- One of a pair of arms that carry a rubber roller, which rests on a film roll as it winds and keeps air out.
- Datum: the pivot shaft's axis, and the machine's middle for distances outward.
- Pivot shaft: 39.95 mm from 715 mm outward, with a key 12 mm wide and 22 mm long on the side away from the roller. A cross pin begins at 746 mm.
- Roller axle: 380 mm from the pivot, its end face at 715 mm, held by a shoulder screw of 16 mm.
- A chuck ring, 125 mm across, spins from 726 mm outward. On a bare core its axis is only 80.2 mm from the roller's.
- Motion: 35.5° up and down, following the roll at up to 1400 rpm.
- Torque: at most 47 N m per arm.
- 160 a year.

What limits this arm is the spinning chuck ring beside its tip. With a bare core there is 80.2 − 62.5 = 17.7 mm from the roller's axis to the ring. The tip therefore has a radius of 14 mm, which clears by 3.7 mm and leaves 6 mm of metal round the 16 mm hole.

- From there the arm widens to a 36 mm radius at the shaft, as the bending grows. Across the bore and set screw hole it sees 47 000 / 12 600 = 3.7 MPa, so strength is no issue.
- That allows 6061-T6. The arm weighs about 1.3 kg, a third of the same arm in steel, and follows an uneven roll more easily.
- It is milled from 25 mm flat bar, which fits between the axle's end and the cross pin, then broached for the key and anodised.
- An M8 set screw through the hub's 16 mm wall keeps it from sliding along the shaft.

The part in build123d (millimetres):

```python
"""Lay-on arm. z is the pivot shaft's axis and x points to the roller; z = 0 is the middle of the arm's thickness, 727.5 mm out from the machine's middle."""

import math
from functools import cache
from build123d import *

LEAD_IN = 0.8  # chamfer at the mouth of a seat
KEYS = {18: (6, 6, 3.5, 2.8), 30: (8, 7, 4, 3.3), 35: (10, 8, 5, 3.3), 40: (12, 8, 5, 3.3)}  # DIN 6885 by shaft: width, height, depth in shaft and hub


def polar(at, radius, angle):
    return at[0] + radius * math.cos(math.radians(angle)), at[1] + radius * math.sin(math.radians(angle))


def about(size, middle=0):
    return middle - size / 2, middle + size / 2


SHAFT_D = 40
AXLE_PILOT = (16, 17, 12)
ARM_T = 25
LAY_HUB = 36
LAY_ARM = 380
CUT = Mode.SUBTRACT


def face_plane(axis, span):
    return {"x": Plane.YZ.offset(min(span)), "y": Plane.XZ.offset(-max(span)), "z": Plane.XY.offset(min(span))}[axis]


def wrapped(circles):
    """A sketch of a band drawn anticlockwise round circles (u, v, radius); radius 0 is a corner."""
    pairs = zip(circles, [*circles[1:], circles[0]])
    leave = [math.degrees(math.atan2(b[1] - a[1], b[0] - a[0]) - math.acos((a[2] - b[2]) / math.dist(a[:2], b[:2]))) for a, b in pairs]
    ends = []
    for k, circle in enumerate(circles):
        first, middle, last = (Vector(*polar(circle, circle[2], leave[k - 1] + (leave[k] - leave[k - 1]) % 360 * f)) for f in (0, 0.5, 1))
        ends.append((first, middle if circle[2] else None, last))
    return outlined(ends)


def outlined(ends):
    with BuildSketch() as flat:
        with BuildLine():
            for k, (first, middle, last) in enumerate(ends):
                if (first - ends[k - 1][2]).length > 1e-6:
                    Line(ends[k - 1][2], first)
                if middle is not None:
                    ThreePointArc(first, middle, last)
        make_face()
    return flat.sketch


def prism(axis, sketch, span, mode=Mode.ADD):
    plane = face_plane(axis, span)
    extrude(plane * sketch, amount=abs(span[1] - span[0]), dir=plane.z_dir, mode=mode)


def block(x, y, z, mode=Mode.ADD):
    with Locations((sum(x) / 2, sum(y) / 2, sum(z) / 2)):
        Box(abs(x[1] - x[0]), abs(y[1] - y[0]), abs(z[1] - z[0]), mode=mode)


def rods(axis, places, d, span, mode=Mode.ADD):
    with Locations(*[face_plane(axis, span).location * Pos(*place) for place in places]):
        Cylinder(d / 2, abs(span[1] - span[0]), align=(Align.CENTER, Align.CENTER, Align.MIN), mode=mode)


def holes(axis, places, d, span):
    rods(axis, places, d, span, CUT)


def led_bore(d, mouth, end):
    """A bore along z with a lead-in at its mouth."""
    turned([(0, mouth), (d + 2 * LEAD_IN, mouth), (d, mouth + math.copysign(LEAD_IN, end - mouth)), (d, end), (0, end)], CUT)


def turned(profile, mode=Mode.ADD):
    """A closed profile of (diameter, z), revolved about z."""
    with BuildSketch(Plane.XZ) as section:
        Polygon(*[(d / 2, z) for d, z in profile], align=None)
    revolve(section.sketch, Axis.Z, mode=mode)


def keyed_bore(d, span, grub=None, turn=0):
    """A bore with its keyway at the angle turn from -x, and an M8 set screw from -y at the height grub."""
    for mouth in span:
        led_bore(d, mouth, sum(span) / 2)
    with Locations(Rot(0, 0, turn)):
        block((-d / 2 - KEYS[d][3], 0), about(KEYS[d][0]), span, CUT)
    if grub is not None:
        holes("y", [(0, grub)], 8, (-45, 0))


@cache
def make_lay_on_arm():
    with BuildPart() as arm:
        prism("z", wrapped([(0, 0, LAY_HUB), (LAY_ARM, 0, 14)]), about(ARM_T))
        keyed_bore(SHAFT_D, about(ARM_T), 0)
        holes("z", [(LAY_ARM, 0)], AXLE_PILOT[0], about(ARM_T))
    return arm.part


result = make_lay_on_arm()
```
